A tug's tiller straddles two upright cheeks on top of a round steering post, and pivots on them. I need the piece that joins post and cheeks for good. Take the post's axis as the datum, y to the rear, and z 0 at the post's shoulder.

The post is 34 mm across below z 0. Above that it continues as a 23.8 mm spigot, 14 mm long. The cheeks' inner faces stand at x ±26.7; their feet run from y -28 to y 20. When the tiller is upright, its sheet comes down behind your part at y 21.9. It has a window 32 mm wide centred on the post, and behind the window there is free room to y 24.9.

A person's weight on the grips, 800 N at 0.54 m, bends this joint forwards with 432 N·m. It works indoors. Yearly need: 150.

The joint has to pass 432 N·m from a round post into two flat cheeks, so I want weld on both faces and along both sides. The post's spigot goes through a 24 mm hole. With 8 mm of plate, 6 mm of spigot stands above it for a second fillet.

Below, a 5 mm fillet round the 34 mm post needs land to sit on. A disc of 47 mm gives 6.5 mm all round. The rest is a rectangle 53.4 mm wide, which fills the gap between the cheeks, from y -24 to y 20.

The straight rear edge stops 1.9 mm short of the upright tiller's sheet. Only the disc bulges past it, to y 23.5, and that narrow bulge enters the window. A rectangle that deep over its whole width would hit the sheet.

It is S235, laser-cut and tumbled, then welded and powder coated with the post.

The model, in CadQuery:

```python
"""Post base."""

import cadquery as cq

SLIDE_IN = 0.2  # play a side between the tiller's walls and the pivot sleeve that runs through the cheeks
POST_D = 34
POST_SPIGOT = (24, 14)
POST_LAND = 6.5
ARM_HALF = 42
ARM_T = 3
ARM_IN = ARM_HALF - ARM_T
PIVOT_HALF = ARM_IN - SLIDE_IN
BUSH_FLANGE = (30, 1.5)
THRUST_T = 2
SHIM_T = 0.5
PIVOT_FLOAT = 0.1
CHEEK_T = 8
CHEEK_BACK = 20
BASE_FRONT = -24
CHEEK_X = PIVOT_HALF - THRUST_T - SHIM_T - PIVOT_FLOAT - BUSH_FLANGE[1] - CHEEK_T

base = (
    cq.Workplane("XY")
    .moveTo(0, (BASE_FRONT + CHEEK_BACK) / 2)
    .rect(2 * CHEEK_X, CHEEK_BACK - BASE_FRONT)
    .extrude(CHEEK_T)
    .moveTo(0, 0)
    .circle(POST_D / 2 + POST_LAND)
    .extrude(CHEEK_T)
    .moveTo(0, 0)
    .circle(POST_SPIGOT[0] / 2)
    .cutBlind(CHEEK_T)
)

result = base
```
